One wide bellows on each side of a robot carriage covers a guide rail and the drive beside it. One leg of the bellows is carried by the rail; the other needs a support of its own along the whole track.

Measured from the rail's centre line and from the floor sheet:
- plastic stiffeners in the folds slide on the rail's top, 91 above the sheet, and must find the support at that height;
- above 45, the support must stay between 188 and 216 from the rail. A switch bracket passes on one side, the stiffeners' legs on the other. While the carriage is lowered into place, the bracket stands 8 further out and reaches 195 from the rail;
- below that it may spread out to 245;
- the floor is 4 mm steel sheet, 2,754 long, and can be tapped.

It carries a few kilograms of cloth, rubbed at up to 1 m/s, in coolant mist and grinding dust. Sixty a year.

This is a long sliding edge with hardly any load, so a thin folded strip will do. I fold 2 mm sheet to a Z, 91 high and 2,700 long. The foot goes outward on the floor, where there is room and a screwdriver reaches it. The top lip turns the other way, toward the rail. It gives the stiffeners a flat 10 wide with a rounded edge to slide on, and lies between 196 and 213 from the rail, clear of bracket and stiffener legs.

The stiffeners would soon rub paint or zinc off the top, and the mist would then rust it. Stainless 304 needs no coating.

Five M4 screws hold the foot, spread over 2,646 mm. Over that length the holes of a folded strip and those tapped in the floor will not agree exactly. The strip therefore has slots along the track, which allow 1.75 either way. Across the track they fit closely and keep the lip in its lane.

The model, in FreeCAD:

```python
"""Bellows guide.

x = 0 is the middle of the upright, 212 from the rail's centre line; x points away from the rail. z = 0 is the top of the floor sheet.
"""

import FreeCAD as App
import Part
from FreeCAD import Vector

CLEAR = {3: 3.4, 4: 4.5, 5: 5.5, 6: 6.6, 8: 9.0, 10: 11.0, 16: 17.5, 20: 22.0}  # ISO 273, medium
BED_L = 2754
BED_END = BED_L / 2
BEAM = 150
BEAM_Z = 130
BEAM_TOP = BEAM_Z + BEAM
CROSS = 100  # square tube
FLOOR_T = 4
FLOOR_Z = BEAM_Z + CROSS
FLOOR_TOP = FLOOR_Z + FLOOR_T
END_CROSS_Y = BED_END - FLOOR_T - CROSS / 2
RAIL_H = 29
SEAT_H = 16
RAIL_Z = BEAM_TOP + SEAT_H
RAIL_TOP = RAIL_Z + RAIL_H
GUIDE_L = 2700
GUIDE_T = 2
GUIDE_R = 5
GUIDE_FOOT = 26
GUIDE_LIP = 16
GUIDE_H = RAIL_TOP - FLOOR_TOP
GUIDE_FORM = [(GUIDE_FOOT, GUIDE_T / 2), (0, GUIDE_T / 2), (0, GUIDE_H - GUIDE_T / 2), (-GUIDE_LIP, GUIDE_H - GUIDE_T / 2)]
GUIDE_HOLES = [(16, END_CROSS_Y * k / 2) for k in range(-2, 3)]  # M4
GUIDE_TRAVEL = 3  # its screws stand in slots along the track


def folded(form, thickness, radius):
    """The section of a bent sheet, in x and z, from its middle line."""
    points = [Vector(x, 0, z) for x, z in form]
    runs = [(b - a).normalize() for a, b in zip(points, points[1:])]
    normals = [Vector(-d.z, 0, d.x) for d in runs]
    middle_r = radius + thickness / 2
    faces = []
    starts = []
    ends = []
    for offset in (thickness / 2, -thickness / 2):
        start = points[0] + normals[0] * offset
        end = points[-1] + normals[-1] * offset
        starts.append(start)
        ends.append(end)
        edges = []
        for i in range(1, len(points) - 1):
            n1, n2 = normals[i - 1], normals[i]
            side = 1 if runs[i].dot(n1) > 0 else -1  # the side the sheet bends to
            centre = points[i] + (n1 + n2) * (side * middle_r / (1 + n1.dot(n2)))
            r = side * middle_r - offset
            a = centre - n1 * r
            m = centre - (n1 + n2).normalize() * r
            b = centre - n2 * r
            edges.append(Part.LineSegment(start, a).toShape())
            edges.append(Part.Arc(a, m, b).toShape())
            start = b
        edges.append(Part.LineSegment(start, end).toShape())
        faces.append(edges)
    last = Part.LineSegment(ends[0], ends[1]).toShape()
    first = Part.LineSegment(starts[1], starts[0]).toShape()
    return Part.Face(Part.Wire(faces[0] + [last] + faces[1][::-1] + [first]))


def slot(x, y, travel, width, height):
    """A slot along y, standing on z = 0."""
    r = width / 2
    y0, y1 = y - travel / 2, y + travel / 2
    wire = Part.Wire([
        Part.LineSegment(Vector(x + r, y0, 0), Vector(x + r, y1, 0)).toShape(),
        Part.Arc(Vector(x + r, y1, 0), Vector(x, y1 + r, 0), Vector(x - r, y1, 0)).toShape(),
        Part.LineSegment(Vector(x - r, y1, 0), Vector(x - r, y0, 0)).toShape(),
        Part.Arc(Vector(x - r, y0, 0), Vector(x, y0 - r, 0), Vector(x + r, y0, 0)).toShape(),
    ])
    return Part.Face(wire).extrude(Vector(0, 0, height))


section = folded(GUIDE_FORM, GUIDE_T, GUIDE_R)
guide = section.translated(Vector(0, -GUIDE_L / 2, 0)).extrude(Vector(0, GUIDE_L, 0))
guide = guide.cut([slot(x, y, GUIDE_TRAVEL, CLEAR[4], GUIDE_T) for x, y in GUIDE_HOLES])

result = guide
Part.show(result)
```
